Close the front of an idler wheel's hub, so that grease stays in and coolant stays out. The cap turns with the wheel, at about 43 rpm; the axle inside stands still.

All heights start at the hub's machined front face, 130 mm across.

- Three M6 threads on a 110 mm circle.
- The outer ring of the bearing, 90 mm outside, ends level with the face.
- The axle's end stands out 15, with a locknut 70 across and 13 high.
- The bearings are greased from the front, through an M10 nipple on the axis. It stands 13 above its seat and its thread is 5 long.
- The wheel's cover is 41 away when shut.

There is no load beyond the grease gun's pressure. 300 wheels a year.

A standing axle end inside a turning cap calls for a hat shape. The room inside is 82 across and 17 deep: 6 clear round the locknut and 2 in front of the axle. Because 82 is less than the bearing's 90, the rim also covers the outer ring by 4 mm and keeps it in.

The flange is 126 across and 6 thick, with three 6.6 holes. The crown is 92 across, a wall of 5. Its top is 6 thick, enough for the nipple's 5 mm thread. With the nipple the cap stands 36 high, 5 short of the cover.

A pressed cap would be lighter, but 300 a year do not pay for a die. It is turned from a slice of S235 bar and zinc plated against coolant.

CAD program (FreeCAD, mm):

```python
"""Hub cap. The hub's front face, from which the brief measures, lies at z = 140 here; the cap stands on it toward +z."""

import math

import FreeCAD as App
import Part
from FreeCAD import Vector

Z = Vector(0, 0, 1)


def circle(d, count, z, start=45):
    """Points on a pitch circle about z."""
    angles = [math.radians(start + 360 * k / count) for k in range(count)]
    return [Vector(d / 2 * math.cos(a), d / 2 * math.sin(a), z) for a in angles]


CLEAR = {4: 4.5, 5: 5.5, 6: 6.6, 8: 9, 10: 11, 12: 13.5, 16: 17.5, 20: 21}
IDLER_HUB_W = (55, 140)
HUB_CAP_HOLES, HUB_CAP_H, HUB_CAP_ROOM = circle(110, 3, IDLER_HUB_W[1] + 6, 30), 23, (82, 17)


def turned(profile):
    """A profile of (radius, z) revolved about z."""
    points = [Vector(r, 0, z) for r, z in profile]
    section = Part.Face(Part.makePolygon(points + points[:1]))
    return section.revolve(Vector(0, 0, 0), Z, 360)


def stepped(start, *steps, bore=0, lead=0.0):
    """A shaft or ring along z: each step is a diameter and the z at which it ends; lead chamfers both ends."""
    profile, z = [], start
    for d, end in steps:
        profile, z = profile + [(d / 2, z), (d / 2, end)], end
    if lead:
        first, last = profile[0][0], profile[-1][0]
        profile = [(first - lead, start), (first, start + lead), *profile[1:-1], (last, z - lead), (last - lead, z)]
    return turned([(bore / 2, start), *profile, (bore / 2, z)])


p = stepped(IDLER_HUB_W[1], (126, IDLER_HUB_W[1] + 6), (92, IDLER_HUB_W[1] + HUB_CAP_H), lead=1)
p = p.cut(Part.makeCylinder(HUB_CAP_ROOM[0] / 2, HUB_CAP_ROOM[1], Z * IDLER_HUB_W[1], Z))
p = p.cut(Part.makeCylinder(10 / 2, HUB_CAP_H, Z * IDLER_HUB_W[1], Z))
for point in HUB_CAP_HOLES:
    p = p.cut(Part.makeCylinder(CLEAR[6] / 2, 6, point, -Z))

result = p.removeSplitter()
Part.show(result)
```
